Inside a robot joint, a servo board and the reading head of the output encoder need a fixed carrier that stays put when the belt is tensioned.

Datum: joint axis, motor toward +x; z = 0 is the top of an aluminium ring, 130 to 160 across.
- Ring: M5 threads at radius 72.5, at ±100° and ±160°; two 4 mm dowels at ±130°, standing 7 high.
- Encoder ring, 34 across, turns on the axis with its end at z 7.5. The head must run 0.5 above it; M2.5 screws at (−24, ±9).
- Board: M3 spacers at (−22, ±61) and (−55, ±34).
- The board's transistors shed about 7 W through a block glued on at x −49 to −27, y −48.5 to −13.5.
- Belt stops need all room beyond x = −2. The housing's wall is at radius 87.
- 400 a year.

The encoder sets the thickness: its head must stand at z 8 to run 0.5 above the ring, so the plate is 8 mm. That also covers the dowels, which stand 7 high.

The outline is part of a disc of radius 85, cut off at x = −3 to leave the belt stops free, with a round notch of radius 19 that clears the encoder ring by 2 mm. 6061 spreads the transistors' heat and leads it into the ring below.

The head has to stay true to the axis after every removal, so dowels locate the plate and the M5 screws only clamp. One dowel has a reamed hole, the other a slot along the line between them, so a small error in their distance doesn't matter.

The plate is laser-cut. All holes are then drilled, reamed, slotted and tapped in one set-up, which keeps the head's threads true to the dowels.

The model, in build123d:

```python
"""Large board plate."""

import math
from collections import namedtuple
from functools import cache
from types import SimpleNamespace as Sizes
from build123d import *

DECK_Z = 150
CAB_H = 819
PLATE_T = 40
ROOF_GAP = 1  # the mounting plate bears on the column, never on the cabinet's sheet
PLATE_Z = DECK_Z + CAB_H + ROOF_GAP
FOOT_H = 80
UPPER_ARM, FOREARM = 930, 765
UPPER_DROP, FORE_DROP = 11.2, 57.2  # both links' angles below level, folded for shipping
ELBOW_OFFSET = 82
SLOT_FIT, SLOT_RUN = 0.02, 3  # a dowel's play in a slot, across and along
HTD5 = Sizes(pitch=5, line=0.57, groove=3.2, depth=2.1, width=25, back=1.7, large=48, small=28, centres=65.6, bore=14, flange=50, key=(5, 20), keyseat=3, set_screw=(4, 5), pilot=5)
HTD3 = Sizes(pitch=3, line=0.38, groove=1.9, depth=1.2, width=9, back=1.2, large=56, small=36, centres=47, bore=8, flange=38, key=(2, 8), keyseat=1.2, set_screw=(3, 6), pilot=3)
MOTOR_85 = dict(d=97, bore=85, front=12, shield=10, winding=8, air=2, gap_d=50, rotor_bore=24, bearing=(17, 35, 10), lip_d=29, collar_d=22, pilot_d=50, screw=5, pcd=66,
                tie=3, brake_h=0, ears=48, lead_d=4.5, lead_angle=202, lead_lanes=(-7.5, 0, 7.5), notch=23)
MOTOR_56 = dict(d=66, bore=56, front=8, shield=7, winding=5, air=1, gap_d=32, rotor_bore=15, bearing=(10, 22, 6), lip_d=18.5, collar_d=13, pilot_d=34, screw=4, pcd=45,
                tie=2.5, brake_h=19, brake_d=42, brake_pcd=34, brake_bore=8, brake_screw=3, ears=32, lead_d=4, lead_angle=205, lead_lanes=(0,), notch=0, lead_hole=5.5)
ARM_DRIVE = dict(shares="Large", belt=HTD5, bolts=12, carrier_bolts=16, input_d=44, input_bore=28, input_screw=4, input_pcd=36, tube_d=26, tube_bore=22,
                 post=5, post_h=40, motor_angles=(68, 54), board_angles=(160, 100), plate_t=8)
LARGE = Sizes(name="Large", d=170, flange=52, case_d=140, case_h=68, carrier_d=130, height=80, spigot_d=100, pilot_d=94, bolt=8, case_pcd=155, carrier_pcd=114, dowel=6,
              brake=Sizes(h=22, pcd=84), seat=Sizes(d=160, bore=130), ratio=141, web=18, post_r=72.5, plate_r=85, motor=Sizes(stack=78, **MOTOR_85), **ARM_DRIVE)
MEDIUM = Sizes(name="Medium", d=140, flange=42, case_d=114, case_h=54, carrier_d=104, height=66, spigot_d=90, pilot_d=78, bolt=6, case_pcd=127, carrier_pcd=92, dowel=5,
               brake=Sizes(h=20, pcd=69), seat=Sizes(d=136, bore=106), ratio=139, web=16, post_r=60.5, plate_r=70, motor=Sizes(stack=44, **MOTOR_85), **ARM_DRIVE)
SMALL = Sizes(name="Small", shares="Small", d=110, flange=18, case_d=92, case_h=24, carrier_d=85, height=34, spigot_d=40, pilot_d=60, bolt=4, bolts=8, carrier_bolts=8, case_pcd=102, carrier_pcd=75, dowel=3,
              input_d=42, input_bore=26, input_screw=3, input_pcd=34, tube_d=22, tube_bore=18, web=8, ratio=80, belt=HTD3, brake=None, seat=None,
              post=4, post_across=8, post_h=20, post_r=48, motor_angles=(72, 52), board_angles=(135,), plate_r=54.5, plate_t=5, motor=Sizes(stack=20, **MOTOR_56))
SEAT_DOWELS = (130,)
STOP_X = 6
STOP_D = 12
SEAL_ROOM = 2.65
LAND = 2
DRIVES = {g.name: g for g in (LARGE, MEDIUM, SMALL)}
for g in DRIVES.values():
    g.seat_z = g.height + g.web  # machined faces on the web
    g.floor_z = g.seat_z + LAND
    g.plate_z = g.seat_z + g.post_h
    g.deck_z = g.plate_z + g.plate_t
    g.belt_z = g.plate_z - 3.5 - g.belt.width
    g.input_z = g.belt_z - 1 + g.belt.pilot
    g.mouth_r, g.seal_d = g.d / 2 + 1.5, g.d + 2 * SEAL_ROOM
    g.split = (-3, STOP_X + STOP_D / 2) if g.seat else (5, 8)  # the fixed plate ends and the sliding one begins
    m = g.motor
    m.stack_z = m.front + m.air + m.winding
    m.case_h = m.stack_z + m.stack + m.winding + m.air + 3
    m.top = m.case_h + m.shield
    m.lead_z = m.stack_z + m.stack + math.ceil(m.winding / 2)  # the leads leave the upper end winding, at the case's open end
UPPER_JOINT = Sizes(spigot_d=66, bolt=8, bolts=12, case_pcd=90, dowel=6, flange=16)
FORE_JOINT = Sizes(spigot_d=40, bolt=6, bolts=8, case_pcd=56, dowel=5, flange=10)
BASE = Sizes(drive=LARGE, r=102, bulge=(40, 95, 59, 11), side=-1, neck_z=114, neck_l=122, neck_r=91, neck_wall=23, wall=6, blend=12, seats=[LARGE],
             rim=((-95, 207), (-87, 199), (-48, 199), (85, 128)), top=251, crown=12, step=0, cap_posts=4, cap_post=95, ribs=(-58, 58))
SHOULDER = Sizes(drive=LARGE, r=93, bulge=(39, 88, 59, 11), side=1, neck_z=128, neck_l=148, neck_r=86, neck_wall=23, wall=6, blend=0, seats=[UPPER_JOINT],
                 rim=((-32, 112), (14, 222)), top=240, crown=1.5, step=0, cap_posts=4, cap_post=90, ribs=(-48, 48))
ELBOW = Sizes(drive=MEDIUM, r=78, bulge=(52, 72, 49, 12), side=-1, neck_z=88, neck_l=110, neck_r=74, neck_wall=19, wall=6, blend=6, seats=[FORE_JOINT],
              rim=((-26, 168), (60, 112)), top=232, crown=10, step=0, cap_posts=4, cap_post=90, ribs=(-42, 42))
WRIST = Sizes(drive=SMALL, r=61, bulge=(31, 57, 33, 7), side=-1, neck_z=70, neck_l=76, neck_r=57, neck_wall=19, wall=5, blend=5, seats=[SMALL, FORE_JOINT],
              rim=((-18, 132), (52, 90)), top=152, crown=6, step=2, cap_posts=2, cap_post=75, ribs=())
TRUNK = Sizes(d=(6, 6, 5), lanes=(-7.5, 0, 7))
BRANCH = Sizes(d=(3, 3, 5), lanes=(-5.2, -0.7, 4.8))
MEGA_FIT_2, MEGA_FIT_6, MICRO_FIT_6 = [(3.48, -5.62, 1.8)], [(8.18, -5.62, 1.8)], [(-6, -2.44, 1.02), (6, -2.44, 1.02)]  # x, y and diameter of the Molex sockets' pegs
POWER_BOARD = Sizes(name="Power board", prefix="Power ", r=69, x0=-58, x1=-2, notch=12, t=2, holes=[(-22, 61), (-22, -61), (-55, 34), (-55, -34)], held=2, post_notch=6, harness=TRUNK,
                    plugs={"plus": (-46.2, -5.5, 0), "minus": (-46.2, 8, 0), "U": (-9.5, -19.5, 0), "V": (-9.5, -33.5, 0), "W": (-9.5, -47.5, 0), "wrist power": (-45, 22, 180),
                           "axis bus": (-20.5, 42, 90), "link bus": (-31.5, 42, 90), "rotor encoder": (-6.5, 30, -90), "output encoder": (-6.5, 18.5, -90), "winding": (-6.5, 40, -90), "brake": (-6.5, 48, -90)},
                    pegs={"wrist power": MEGA_FIT_2, "axis bus": MICRO_FIT_6, "link bus": MICRO_FIT_6}, heat=(-49, -31, 22, 35, 10), pad=2.5, holder_r=69, holder_x0=-28, link_x=None)
DRIVER_BOARD = Sizes(name="Driver board", prefix="", r=52, x0=-44, x1=8, notch=17, t=1.6, holes=[(1, 44), (1, -44), (-36, 24), (-36, -24)], held=4, post_notch=0, harness=BRANCH,
                     plugs={"link power": (-34, -9, 180), "axis power": (-23, -9, 180), "motor": (-1, -28, 90), "axis bus": (-14, 33, 90), "link bus": (-27, 25, 90),
                            "brake": (-13, 44.5, 0), "rotor encoder": (2.5, 32, -90), "output encoder": (-4, 21.5, 180)},
                     pegs={"link power": MEGA_FIT_2, "axis power": MEGA_FIT_2, "motor": MEGA_FIT_6, "axis bus": MICRO_FIT_6, "link bus": MICRO_FIT_6},
                     heat=(-24, -28, 16, 20, 8), pad=4, holder_r=55, holder_x0=-55, link_x=-50.5)
LARGE.board, MEDIUM.board, SMALL.board = POWER_BOARD, POWER_BOARD, DRIVER_BOARD
X, Y, Z = Vector(1, 0, 0), Vector(0, 1, 0), Vector(0, 0, 1)


def frame(origin, z, x):
    return Plane(origin, x_dir=x, z_dir=z).location


def neck_face(h):
    """On a housing's neck, z pointing out of it."""
    return frame((h.side * h.neck_l, 0, h.neck_z), X * h.side, Z)


def polar(r, degrees):
    return r * math.cos(math.radians(degrees)), r * math.sin(math.radians(degrees))


UPPER_WAY = Vector(-1, 0, 0).rotate(Axis.Y, -UPPER_DROP)
FORE_WAY = Vector(1, 0, 0).rotate(Axis.Y, FORE_DROP)
AT_FOOT = Pos(0, 0, PLATE_Z + PLATE_T)
AT_J1 = frame((0, 0, PLATE_Z + PLATE_T + FOOT_H), Z, Y)
AT_J2 = frame((AT_J1 * neck_face(BASE)).position, -Y, UPPER_WAY)
AT_J3 = frame(AT_J2.position + UPPER_WAY * UPPER_ARM - Y * (SHOULDER.neck_z - ELBOW_OFFSET), Y, -FORE_WAY)
AT_ELBOW = frame(AT_J3.position, Y, -UPPER_WAY)
AT_J4 = frame(AT_J3.position + FORE_WAY * FOREARM + Y * (ELBOW.neck_z - WRIST.neck_z), Y, FORE_WAY)
AT_J5 = frame(AT_J4.position - Y * WRIST.neck_l - Z * WRIST.neck_z, Z, -Y)
UP, DOWN = (Align.CENTER, Align.CENTER, Align.MIN), (Align.CENTER, Align.CENTER, Align.MAX)
PITCH = {2.5: 0.45, 3: 0.5, 4: 0.7, 5: 0.8, 6: 1, 8: 1.25, 10: 1.5, 12: 1.75, 16: 2, 20: 1.5, 22: 1.5, 32: 1.5}  # fine from M20
CLEAR = {2.5: 2.9, 3: 3.4, 4: 4.5, 5: 5.5, 6: 6.6, 8: 9, 10: 11, 12: 13.5}
Holes = namedtuple("Holes", "kind d depth places through", defaults=[False])


def tap_drill(d):
    return round(d - PITCH[d], 2 if d < 3 else 1)


def reamer_drill(d):
    return round(round(d) - 0.2, 1)


def pilot_depth(holes):
    return holes.depth + math.ceil(2.5 * PITCH[holes.d])


def over_dowels(d, depth, places, through=False):
    """A round hole locates the piece on one dowel, and a slot in line with it clocks it on the other, however their distance scatters."""
    first, second = places
    return [Holes("ream", d, depth, [first], through), Holes("slot", d + SLOT_FIT, depth, [frame(second.position, way(second), second.position - first.position)], through)]


def drill(*patterns):
    """Cuts holes into the piece that is being built."""
    for holes in patterns:
        above = 3 if holes.through or holes.kind == "spot" else 0
        floors = [p * Pos(0, 0, -holes.depth) for p in holes.places]
        if holes.kind == "slot":
            with BuildSketch(*floors, mode=Mode.PRIVATE) as sketch:
                SlotCenterToCenter(SLOT_RUN, holes.d)
            extrude(sketch.sketch, amount=holes.depth + above, mode=Mode.SUBTRACT)
            continue
        with Locations(*floors):
            if holes.kind == "sink":
                Cone(holes.d / 2 - holes.depth, holes.d / 2 + 0.5, holes.depth + 0.5, align=UP, mode=Mode.SUBTRACT)
            else:
                Cylinder(holes.d / 2, holes.depth + above, align=UP, mode=Mode.SUBTRACT)
        if holes.kind == "tap" and not holes.through:
            with Locations(*holes.places):
                Cylinder(tap_drill(holes.d) / 2, pilot_depth(holes), align=DOWN, mode=Mode.SUBTRACT)
        if holes.kind == "ream" and not holes.through:
            with Locations(*holes.places):
                Cylinder(reamer_drill(holes.d) / 2, holes.depth + 0.5, align=DOWN, mode=Mode.SUBTRACT)


def pairs(g, angles, z=0):
    """Places on the circle of posts, at each angle to either side of the motor."""
    return [Pos(*polar(g.post_r, side * a), z) for a in angles for side in (1, -1)]


def head_screws(g, z):
    return [Pos(-g.tube_d / 2 - 11, y, z) for y in (-9, 9)]


def sunk_holes(d, thickness, places):
    mouth = 2.24 * d
    return [Holes("drill", CLEAR[d], thickness, places, True), Holes("sink", mouth, (mouth - CLEAR[d]) / 2, places)]


def board_plate_holes(g):
    t = g.plate_t
    fixing = ([Holes("drill", CLEAR[g.post], t, pairs(g, g.board_angles, t), True), *over_dowels(4, t, pairs(g, SEAT_DOWELS, t), True)] if g.seat
              else sunk_holes(g.post, t, pairs(g, g.board_angles, t)))
    return [*fixing, *tapped(3, t, g.board.holes), Holes("tap", 2.5, t, head_screws(g, t), True)]


def board_plate_outline(g):
    """Carries the board and the output encoder's head; dowels, or in a wrist its countersunk screws, keep it true to the axis."""
    with BuildSketch(mode=Mode.PRIVATE) as sketch:
        Circle(g.plate_r)
        with Locations((g.split[0], 0)):
            Rectangle(200 if g.seat else g.split[0] - g.board.x0 + 1, 200, align=(Align.MAX, Align.CENTER), mode=Mode.INTERSECT)
        Circle(g.tube_d / 2 + 6, mode=Mode.SUBTRACT)
    return sketch.sketch


@cache
def make_board_plate(size):
    g = DRIVES[size]
    return plate(board_plate_outline(g), g.plate_t, *board_plate_holes(g))


def plate(outline, thickness, *holes):
    with BuildPart() as part:
        extrude(outline, amount=thickness)
        drill(*holes)
    return part.part


def tapped(d, thickness, centres):
    return [Holes("tap", d, thickness, [Pos(x, y, thickness) for x, y in centres], True)]


def way(at, local=Z):
    """A direction in the frame at, as seen in the product's."""
    return [round(v, 6) for v in (at * Pos(local)).position - at.position]


JOINTS = [Sizes(name="J1", h=BASE, at=AT_J1, seat=AT_FOOT * Pos(0, 0, FOOT_H), inner="turret", outer="frame", axis=Z, range=[-175, 175], after={"J2": 60}),
          Sizes(name="J2", h=SHOULDER, at=AT_J2, seat=AT_J1 * neck_face(BASE), inner="upper arm", outer="turret", axis=Y, range=[UPPER_DROP - 20, UPPER_DROP + 160], after={"J3": 90}),
          Sizes(name="J3", h=ELBOW, at=AT_J3, seat=AT_ELBOW, inner="forearm", outer="upper arm", axis=Y, range=[180 - UPPER_DROP - FORE_DROP + end for end in (-150, 150)], after={"J2": 80}),
          Sizes(name="J4", h=WRIST, at=AT_J4, seat=AT_J5 * neck_face(WRIST), inner="forearm", outer="wrist", axis=Y, range=[-180, 180], after={"J2": 60}),
          Sizes(name="J5", h=WRIST, at=AT_J5, seat=AT_J5, inner="wrist", outer="tool", axis=Z, range=[-180, 180], after={})]
for j, fitted in zip(JOINTS, [(MEDIUM, "Base", 495, 1237, 120), (LARGE, "Large", 690, 1237, 120), (MEDIUM, "Medium", 373, 670, 120), *[(SMALL, "Small", 63, 137, 234)] * 2]):
    j.motor_of, j.brake, j.rated, j.peak, j.speed = fitted
    j.motor_at = j.at * Pos(j.h.drive.belt.centres, 0, j.h.drive.deck_z)

result = make_board_plate('Large')
```
